Upper body of a folding quadcopter; 100,000 a year. Origin midway between the arm pivots: x right, y to the tail, z up from the joint with the lower shell.

- Shell: y −54.5 to 63, 52.6 mm wide at the waist. At each pivot it has a 1.9 mm hole, seat at z −3.3.
- Arms: pivots (±43, ±51.5), 30° off x when open, folding 125° inward. Roots 12.2 mm across, bore 8.9, top z 4.6. A lug at radius 4.55 to 5.7, ±35° about the arm, rises to 7.1. Stop it when open: 0.5 N m, shared with the shell. Thrust 0.75 N at 37 mm.
- Four leads per arm enter through its bore.
- Board: underside z 5.1, holes (±19.4, −19 and 3).
- Canopy: rim z 10.5, but 5.3 for y −29 to 32; feet 3.9 mm across at (±14.7, −46.5), (±21.3, 22), z 1.1.
- Battery: passes below z −0.2.
- Lamps: 3 mm, (±17.9, −60.5, 7.8), facing forward.
- Nose fascia: fills a gap in the front wall from z 5.2 to 10.6, 33 mm wide at the bottom and 40.2 at the top; its 1.1 mm flange lies behind the wall, from y −67.3.
- Battery contacts: hang from the board through the floor, 13 mm wide, y −16.15 to −5.4 with their blades.
- Power switch: under the board at (0, −21.3), its 3.5 mm knob down to z 0.1. The power button below it has a 6.5 mm flange, top z −0.65, which the frame stops after 0.65 mm.
- Video plug: comes up through the shell's 10 × 6 mm hatch at (−3.3, −39.5).
- Detents of the arms: on posts of the shell at (±32.4, ±41.6), top z 1.45; keep them from rising.

One piece has to place four arms, the board and the canopy, so I injection mould it in ABS, parted at the joint with the shell. Everything inside then draws downward or upward without slides.

A 1.1 mm floor at the joint roofs the battery and carries the board on four 3.4 mm bosses. The side walls are 1.0 to 1.3 mm.

Each outrigger is a hollow cheek, 14.8 mm wide at its round end. A spigot of 8.7 mm hangs from its ceiling into the root's 8.9 mm bore. The spigot is hollow and has a 4.4 mm slot toward the body, which lets the leads through while the arm turns. A 3.9 mm post in its middle runs down to the shell's seat and takes a thread-forming screw from below, so the shell is drawn tight and the arm can't drop out.

Beside the spigot, a block spanning 22.5° meets the arm's lug when the arm is open. Ribs in the nose cradle the two lamps.

The model, in FreeCAD:

```python
"""Frame. Its z counts from 18.7 mm below the joint with the lower shell; x and y are the brief's."""

import math
import FreeCAD as App
import Part
from FreeCAD import Vector

WALL = 1.1
DRAFT = 1.0
FINE_DRAFT = 0.5  # ribs, bores and guides
COVE = WALL / 2  # radius of the inside corners between walls
PLAY = 0.2  # on the diameter, where mouldings run on each other
LEAD_IN = 0.3
SMALL_PILOT = 1.1
LARGE_SCREW_L = 8
LARGE_PILOT = 1.35
LARGE_CLEAR = 1.9
SMALL_BOSS, LARGE_BOSS = 3.4, 4.0
HINGE_X, HINGE_Y = 43, 51.5
ARM_ANGLE = 30
FOLD = 125
SEAM = 18.7  # the joint between frame and lower shell
NOSE_Y, TAIL_Y, WAIST = -68.7, 63, 26.3
BODY_PLAN = [(20.8, NOSE_Y), (23, -62), (WAIST, -29), (WAIST, 9), (24.8, 44), (21.6, 60), (18.4, TAIL_Y)]
NOSE_R, CHIN_R, CHIN_T = 1.5, 1.7, 1.8
FLOOR_TOP = SEAM + WALL
SKIRT_Z, RIM_Z, NOSE_TOP, CHIN_Z = 24, 29.2, 30.6, 16.8
SKIRT_FRONT, SKIRT_REAR = -29, 32
SHELL_FRONT = -54.5
BAY_HALF = 16.95
BAY_FRONT = -9.9
BULKHEAD_T, MOUTH_L, MOUTH_H = 1.15, 1.2, 0.6  # the bay's end wall, and the lead-in round its mouth
BODY_SCREWS = [(side * x, y) for x, y in ((14.7, -46.5), (21.3, 22)) for side in (-1, 1)]
HATCH_Y, HATCH_W, HATCH_L = -39.5, 10, 6  # in both floors, for the video plug
FASCIA_BAR = [(16.5, 23.9), (20.1, 29.3), (15.7, 29.3), (13.1, 26.4)]  # x, z
FASCIA_BACK = NOSE_Y + 1.4
WINDOW_X = 17.9
NOSE_LAMP_Y, NOSE_LAMP_Z = -60.5, 26.5
LAMP_D = 3
LAMP_FLANGE = 1
CHEEK_R, CHEEK_ROOM, CHEEK_DRAFT, CHEEK_REACH, CHEEK_FLARE = 7.4, 6.35, 3, 32, 3
CHEEK_TOP, CHEEK_RIM, CHEEK_SUNK = 29, 1.1, 0.6
CHEEK_CEILING = CHEEK_TOP - CHEEK_SUNK - WALL
SLOT_HIGH = 23.5
SLOT_END = 2.4
POST_D, POST_Z = 3.9, 15.4
SPIGOT_D, SPIGOT_Z, SPIGOT_GAP = 8.7, 21.8, 4.4  # hollow pivot, open toward the body for the leads
HINGE_SCREW_Z = 13.6
LUG_ANGLE, BLOCK_ANGLE = 35, 45  # half of the lug's arc, and twice the block's
DETENT_ANGLE = 145
DETENT_Z = 16.45
DETENT_H = 7.4
DETENT_BORE = 3.4
DETENT_R = 6.4
DETENT_T = 1.6
DETENT_EYE = (DETENT_R + DETENT_T + DETENT_BORE / 2, 10.8)
ARM_HALF = 5.8
ARM_TOP_HALF = 4.8
RIB = 1
BOARD_Z = 23.8
BOARD_SCREWS = [(side * 19.4, y) for y in (-19, 3) for side in (-1, 1)]
VIDEO_SOCKET_X = -3.3
SWITCH_AT = (0, -21.3)
TACT_SWITCH_BUTTON = 3.5  # button diameter
TACT_SWITCH_TRAVEL = 0.25  # to the click
BUTTON_FLANGE_D = 6.5
BUTTON_PLAY = 0.2
BUTTON_STROKE, BUTTON_OVERRUN = BUTTON_PLAY + TACT_SWITCH_TRAVEL, 0.2  # past the click the board gives, with under 20 N, until the flange meets the frame
BUTTON_SEAT = SEAM - BUTTON_STROKE - BUTTON_OVERRUN - WALL
CONTACT_W = 13
CONTACT_T = 5
CONTACT_BLADE = (0.6, 4.5, 3)
CONTACT_PLAY = 0.1
CONTACT_FACE = BAY_FRONT - BULKHEAD_T - CONTACT_PLAY

CENTRE = Vector(0, 0, 0)
X_AXIS, Y_AXIS, Z_AXIS = Vector(1, 0, 0), Vector(0, 1, 0), Vector(0, 0, 1)


def lean(height, draft=DRAFT):
    return abs(height) * math.tan(math.radians(draft))


def polar(r, angle):
    return r * math.cos(math.radians(angle)), r * math.sin(math.radians(angle))


def both_sides(half):
    """The closed outline whose right half runs through these points."""
    return [*half, *((-x, y) for x, y in reversed(half) if x)]


def outline(points, z=0, inset=0, r=0, low_only=False):
    """The closed wire at height z through these points, which run anticlockwise.

    r rounds the corners before the inset: all of them, or only those at the lowest y.
    """
    lowest = min(y for x, y in points)
    points = [Vector(x, y, z) for x, y in points]
    ways = [(q - p).normalize() for p, q in zip(points, points[1:] + points[:1])]
    corners = []
    for i, p in enumerate(points):
        u, v = ways[i - 1], ways[i]
        inward = (v - u) * (1 / u.cross(v).z)
        if r and (p.y == lowest or not low_only):
            centre = p + inward * r
            outward = [Vector(u.y, -u.x, 0), (u - v).normalize(), Vector(v.y, -v.x, 0)]
            corners.append([centre + way * (r - inset) for way in outward])
        else:
            corners.append([p + inward * inset])
    edges = []
    for corner, following in zip(corners, corners[1:] + corners[:1]):
        if len(corner) == 3:
            edges.append(Part.Arc(*corner).toShape())
        edges.append(Part.LineSegment(corner[-1], following[0]).toShape())
    return Part.Wire(edges)


def filled(shell):
    """The solid within a closed shell, whose faces are turned outward."""
    if shell.Volume < 0:
        shell.reverse()
    return Part.Solid(shell)


def rounded(solid, r, edges):
    return filled(solid.makeFillet(r, edges).Shells[0])


def ruled(low, high):
    """The solid between two flat wires whose edges correspond; parallel edges are joined by planes."""
    faces = [Part.Face(low), Part.Face(high)]
    for a, b in zip(low.Edges, high.Edges):
        (a0, a1), (b0, b1) = [[v.Point for v in e.Vertexes] for e in (a, b)]
        if isinstance(a.Curve, Part.Line) and (a1 - a0).cross(b1 - b0).Length < 1e-6:
            faces.append(Part.Face(Part.makePolygon([a0, a1, b1, b0, a0])))
        else:
            faces.extend(Part.makeLoft([Part.Wire([a]), Part.Wire([b])], False, True).Faces)
    return filled(Part.Shell(faces))


def tapered(section, z0, z1, draft=DRAFT):
    """The section at height z0, drawn up or down to z1 and narrowing by the draft.

    section(z, inset) gives its wire.
    """
    return ruled(section(z0, 0), section(z1, lean(z1 - z0, draft)))


def coved(room, z):
    """A hollow with the corners round its floor or ceiling, at height z, rounded."""
    return rounded(room, COVE, [e for e in room.Edges if abs(e.CenterOfMass.z - z) < 0.01])


def rectangle(xs, ys):
    (x0, x1), (y0, y1) = xs, ys
    return [(x0, y0), (x1, y0), (x1, y1), (x0, y1)]


def pad(xs, ys, z0, z1, draft=DRAFT):
    """A rib, block or pocket that spans xs and ys at z0 and narrows toward z1."""
    return tapered(lambda z, inset: outline(rectangle(xs, ys), z, inset), z0, z1, draft)


def posts(places, d, z0, z1, draft=FINE_DRAFT):
    """Bosses or holes that are d across at z0 and narrow toward z1."""
    height, way = abs(z1 - z0), Vector(0, 0, z1 - z0)
    if draft:
        return [Part.makeCone(d / 2, d / 2 - lean(height, draft), height, Vector(x, y, z0), way) for x, y in places]
    return [Part.makeCylinder(d / 2, height, Vector(x, y, z0), way) for x, y in places]


def holes(places, d, z0, z1, draft=0):
    return posts(places, d, z0, z1, draft)


def upright(points, y, length, r=0):
    """The outline (x, z) at y, extruded forward; r rounds its lowest corners."""
    solid = Part.Face(outline(points, r=r, low_only=True)).extrude(Vector(0, 0, length))
    return solid.rotated(CENTRE, X_AXIS, 90).translated(Vector(0, y, 0))


def sector(radii, zs, start, arc):
    """A block of a ring about the z axis, from the angle start anticlockwise."""
    (r0, r1), (z0, z1) = radii, zs
    base = Vector(0, 0, z0)
    block = Part.makeCylinder(r1, z1 - z0, base, Z_AXIS, arc).cut(Part.makeCylinder(r0, z1 - z0, base))
    return block.rotated(CENTRE, Z_AXIS, start)


def span(width, centre=0):
    return centre - width / 2, centre + width / 2


def at_hinges(shape):
    """Four copies of a shape that is drawn about one hinge, mirrored to the corners."""
    mirrored = shape.mirror(CENTRE, X_AXIS)
    right = shape.rotated(CENTRE, Z_AXIS, ARM_ANGLE).translated(Vector(HINGE_X, HINGE_Y, 0))
    left = mirrored.rotated(CENTRE, Z_AXIS, -ARM_ANGLE).translated(Vector(-HINGE_X, HINGE_Y, 0))
    rear = [right, left]
    return [*rear, *(s.rotated(CENTRE, Z_AXIS, 180) for s in rear)]


ORIGIN = [(0, 0)]


def cheek_plan(r, z, inset=0):
    """An outrigger seen from above; it widens toward the body on the side to which the arm folds."""
    r, reach = r - inset, CHEEK_REACH - inset
    x, y = polar(r, CHEEK_FLARE - 90)
    side = Vector(x, y, z)
    top, far = Vector(0, r, z), Vector(-reach, r, z)
    near = Vector(-reach, y - lean(reach + x, CHEEK_FLARE), z)
    return Part.Wire([
        Part.LineSegment(top, far).toShape(),
        Part.LineSegment(far, near).toShape(),
        Part.LineSegment(near, side).toShape(),
        Part.Arc(side, Vector(r, 0, z), top).toShape(),
    ])


def arm_slot(z):
    """The gap in an outrigger that its arm sweeps, from the seam to height z; its ends follow the arm's sloping sides."""
    sections = []
    for height, closer in ((SEAM, 0), (z, ARM_HALF - ARM_TOP_HALF)):
        side = Vector(*polar(ARM_HALF + 0.4 - closer, DETENT_ANGLE), height)
        along = Vector(*polar(1, -FOLD), 0)
        end = SLOT_END + closer / 2
        points = [Vector(end, 9, height), Vector(end, 0, height), side + along * 3, side + along * 17,
                  Vector(10, -11, height), Vector(10, 9, height)]
        sections.append(Part.makePolygon(points + points[:1]))
    return ruled(*sections)


def outrigger_rooms():
    """The hollows under the upper cheeks, each with its mouth into the body."""
    body = tapered(lambda z, inset: outline(both_sides(BODY_PLAN), z, 1.7 + inset), CHEEK_TOP, SEAM - 1, CHEEK_DRAFT)
    room = tapered(lambda z, inset: cheek_plan(CHEEK_ROOM, z, inset), SEAM, CHEEK_CEILING, CHEEK_DRAFT)
    return [r.cut(body) for r in at_hinges(coved(room, CHEEK_CEILING))]


def bay_mouth(z, way, half):
    """The lead-in at the bay's floor or ceiling, which lies at height z and opens in that way."""
    end, flared = TAIL_Y - (0.3 if way < 0 else 0), z + way * MOUTH_H
    points = [Vector(-half, y, h) for y, h in ((end - MOUTH_L, z), (110, z), (110, flared), (end, flared))]
    return Part.Face(Part.makePolygon(points + points[:1])).extrude(Vector(2 * half, 0, 0))


plan = both_sides(BODY_PLAN)


def outside(z, inset):
    return outline(plan, z, inset, NOSE_R, low_only=True)


chin = upright(both_sides([(BODY_PLAN[0][0] - 1.2, CHIN_Z), (BODY_PLAN[0][0] - 0.1, SEAM)]), NOSE_Y + CHIN_T, CHIN_T + 1, CHIN_R)
chin = chin.common(tapered(outside, SEAM, CHIN_Z - 1, 10))

cheek = tapered(lambda z, inset: cheek_plan(CHEEK_R, z, inset), SEAM, CHEEK_TOP, CHEEK_DRAFT)
cheek = rounded(cheek, 0.4, [e for e in cheek.Edges if e.CenterOfMass.z > CHEEK_TOP - 0.01 and e.CenterOfMass.x > 1 - CHEEK_REACH])
sunk_r = CHEEK_R - lean(CHEEK_TOP - SEAM, CHEEK_DRAFT) - CHEEK_RIM
cheek = cheek.cut(tapered(lambda z, inset: cheek_plan(sunk_r, z, inset), CHEEK_TOP, CHEEK_TOP - CHEEK_SUNK, 30))

pivot = posts(ORIGIN, SPIGOT_D, CHEEK_CEILING, SPIGOT_Z)[0]
pivot = pivot.makeChamfer(LEAD_IN, [min(pivot.Edges, key=lambda e: e.CenterOfMass.z)])
pivot = pivot.cut(holes(ORIGIN, SPIGOT_D - 2.1, SPIGOT_Z, CHEEK_CEILING, FINE_DRAFT))
pivot = pivot.cut(pad((-6, 0), span(SPIGOT_GAP), SPIGOT_Z, CHEEK_CEILING))
rib = pad((POST_D / 2 - 0.4, SPIGOT_D / 2 - 0.5), span(RIB + 0.3), CHEEK_CEILING, SPIGOT_Z, FINE_DRAFT)
stop = pad(span(DETENT_BORE + 2), span(1.3), CHEEK_CEILING, DETENT_Z + DETENT_H / 2 + PLAY, FINE_DRAFT)  # keeps the detent on its post
stop_at = App.Rotation(Z_AXIS, DETENT_ANGLE).multVec(Vector(*DETENT_EYE, 0))
pivot = pivot.fuse([
    *posts(ORIGIN, POST_D, CHEEK_CEILING, POST_Z),
    *(rib.rotated(CENTRE, Z_AXIS, angle) for angle in (-90, 0, 90)),
    stop.translated(stop_at),
]).removeSplitter()
pivot = pivot.cut(holes(ORIGIN, LARGE_PILOT + 0.05, POST_Z, HINGE_SCREW_Z + LARGE_SCREW_L + 1, FINE_DRAFT))
pivot = pivot.fuse(sector((SPIGOT_D / 2 - 0.5, CHEEK_ROOM), (SLOT_HIGH, CHEEK_CEILING), LUG_ANGLE, BLOCK_ANGLE / 2)).removeSplitter()  # the open arm's upper lug meets this

frame = tapered(outside, SEAM, NOSE_TOP)
frame = frame.cut(pad(span(70), (SHELL_FRONT, 80), NOSE_TOP, RIM_Z, 0))
frame = frame.cut(pad(span(70), (SKIRT_FRONT - 0.5, SKIRT_REAR + 0.5), RIM_Z, SKIRT_Z, 3))
frame = frame.fuse(at_hinges(cheek)).removeSplitter()
frame = frame.cut(coved(tapered(lambda z, inset: outline(plan, z, 1.2 + inset), NOSE_TOP, FLOOR_TOP, FINE_DRAFT), FLOOR_TOP))
frame = frame.cut([*outrigger_rooms(), *at_hinges(arm_slot(SLOT_HIGH))]).removeSplitter()
frame = frame.fuse(at_hinges(pivot)).removeSplitter()

# nose: chin, seat of the fascia, cradles of the lamps
frame = frame.fuse(chin).removeSplitter()
(low_x, low_z), (high_x, high_z) = FASCIA_BAR[:2]
frame = frame.cut(upright(both_sides([(low_x + 0.1, low_z - 0.1), (high_x + 0.15, high_z), (high_x + 0.2, NOSE_TOP + 1)]), FASCIA_BACK + 0.3, 3))
cradles, lamps = [], []
for side in (-1, 1):
    cradles.append(pad(span(1.2, side * 8), (FASCIA_BACK + WALL + 0.05, FASCIA_BACK + 4), FLOOR_TOP, low_z, FINE_DRAFT))
    cradles.append(pad(span(5.4, side * WINDOW_X), span(1.3, NOSE_LAMP_Y - LAMP_FLANGE - 0.65), FLOOR_TOP, NOSE_LAMP_Z, FINE_DRAFT))
    lamps.append(Part.makeCylinder(LAMP_D / 2 + 0.03, 3, Vector(side * WINDOW_X, NOSE_LAMP_Y - 3.5, NOSE_LAMP_Z), Y_AXIS))
frame = frame.fuse(cradles).removeSplitter().cut(lamps)

# floor: carries the board and is the ceiling of the battery bay
frame = frame.fuse([
    *posts(BOARD_SCREWS, SMALL_BOSS, FLOOR_TOP, BOARD_Z),
    *posts(BODY_SCREWS[:2], LARGE_BOSS + 2.4, FLOOR_TOP, FLOOR_TOP + 1, 0),
]).removeSplitter()
frame = frame.cut(holes(BOARD_SCREWS, SMALL_PILOT, BOARD_Z, SEAM))
frame = frame.cut(holes(BODY_SCREWS[:2], LARGE_BOSS + 0.45, FLOOR_TOP + 1, FLOOR_TOP, 10))
frame = frame.cut(holes(BODY_SCREWS, LARGE_CLEAR, SEAM, FLOOR_TOP))
frame = frame.cut(bay_mouth(SEAM, 1, BAY_HALF))
frame = frame.fuse(posts([SWITCH_AT], BUTTON_FLANGE_D + 2.3, SEAM, BUTTON_SEAT + 0.3)).removeSplitter()  # cup in which the button stands while the body is closed, upside down
frame = frame.cut(holes([SWITCH_AT], BUTTON_FLANGE_D + 0.4, BUTTON_SEAT + 0.3, SEAM, DRAFT))
contact_y = CONTACT_FACE - CONTACT_T - 0.3
openings = [
    outline(rectangle(span(CONTACT_W + 1), (contact_y, contact_y + CONTACT_T + BULKHEAD_T + CONTACT_BLADE[1] + 1)), SEAM, r=0.5),
    outline(rectangle(span(HATCH_W, VIDEO_SOCKET_X), span(HATCH_L, HATCH_Y)), SEAM, r=1),
    *(outline(rectangle(span(22), span(15, y)), SEAM, r=3) for y in (7, 27, 47)),
]
frame = frame.cut([
    *(Part.Face(wire).extrude(Vector(0, 0, WALL)) for wire in openings),
    *holes([SWITCH_AT], TACT_SWITCH_BUTTON + 0.8, SEAM, FLOOR_TOP),
])

result = frame.removeSplitter()
Part.show(result)
```
